Four of these springs go into each network jack, 4,000,000 a year, and each must press on a plug's blade with at least 1 N through 750 insertions. From the jack's lower front edge (y back, z up), the blade touches at y = 7.4, z = 9.55 and lifts the spring by 0.6 mm; a moulded bar grips it from y = 15.3 to 16.5, and its tail is soldered in a 0.75 mm hole at z = 13.6 through a board lying between y = 16.7 and 18.3. Its neighbours, 1.02 mm to each side, go to holes at z = 11.8 and should couple to it as little as possible at 500 MHz; the front end must lie above the plug's top at z = 11 and run in a 0.54 mm wide gap between y = 1.4 and 2.3.

Force, travel and contact life suggest spring-temper phosphor bronze, 0.46 mm thick, cut and bent in a progressive die and plated with gold over nickel. The estimate is 1.4 N at about 500 MPa, still to be tested.

The beam slopes 15° up toward the front, steepens to 22° and ends at about z = 12, so an entering plug passes under the tip. At y = 11.7 it turns into a steep riser of 80°. This takes it up to its own row early, away from the neighbours, and so lowers the coupling.

Its width is 0.4 mm at the front, which leaves 0.07 mm on each side in the guiding gap. From y = 13.6 to 16.3 it is 0.66 mm, to strengthen the root while leaving 0.36 mm to equally wide neighbours. The bends have an inner radius of 1.4 mm, three thicknesses. The tail measures 0.61 mm across its corners, fits the 0.75 mm hole and stands 0.6 mm out of the board for the solder.

The model, in CadQuery:

```python
"""High contact."""

from math import cos, radians, tan
import cadquery as cq

SEAM_Y = 16.7
FACE_T = 1.4
CEILING = 14.6
PITCH = 1.02
STRIP_T, BEND_R, CONTACT_W, WAIST_W = 0.46, 1.4, 0.4, 0.66  # the edges that enter the plug's slots are coined round
TOUCH_Y, TOUCH_Z, BEAM_ANGLE, RISER_ANGLE = 7.4, 9.55, 15, 80  # the round corner of a plug's blade lifts the beam here by 0.6
TIP_Y, LEAD_Y, LEAD_ANGLE, WAIST_TAPER, TAIL_OUT = 1.65, 6.3, 22, 0.4, 0.6
HIGH = (11.7, 13.6, 13.2)
BOARD_T = 1.6
BOARD_BACK = SEAM_Y + BOARD_T


def both_sides(half):
    """Completes corners that are symmetric about their second axis."""
    return half + [(-u, v) for u, v in reversed(half)]


def contact_line(row):
    """Corners (y, z) of a contact's middle line, from tail to tip."""
    knee_y, tail_z, _ = row
    beam, lead, riser = (tan(radians(angle)) for angle in (BEAM_ANGLE, LEAD_ANGLE, RISER_ANGLE))
    knee_z, lead_z = (TOUCH_Z + STRIP_T / 2 / cos(radians(BEAM_ANGLE)) + (TOUCH_Y - y) * beam for y in (knee_y, LEAD_Y))
    return [(BOARD_BACK + TAIL_OUT, tail_z), (knee_y + (tail_z - knee_z) / riser, tail_z), (knee_y, knee_z),
            (LEAD_Y, lead_z), (TIP_Y, lead_z + (LEAD_Y - TIP_Y) * lead)]


def contact_edge(row):
    """A contact's edge as (x, y): narrow in the board and in the plug's slots, and wide where it is bent most."""
    *_, waist_y = row
    return [(CONTACT_W / 2, BOARD_BACK + TAIL_OUT), (CONTACT_W / 2, SEAM_Y), (WAIST_W / 2, SEAM_Y - WAIST_TAPER),
            (WAIST_W / 2, waist_y + WAIST_TAPER), (CONTACT_W / 2, waist_y), (CONTACT_W / 2, FACE_T)]


row = HIGH

corners = contact_line(row)
path = cq.Wire.makePolygon([cq.Vector(0, y, z) for y, z in corners]).fillet(BEND_R + STRIP_T / 2)
blank = cq.Workplane("XY").polyline(both_sides(contact_edge(row))).close().extrude(CEILING)

contact = (
    cq.Workplane(cq.Plane(origin=(0, *corners[0]), xDir=(1, 0, 0), normal=(0, -1, 0)))
    .rect(PITCH, STRIP_T)
    .sweep(path)
    .intersect(blank)
)

result = contact
```
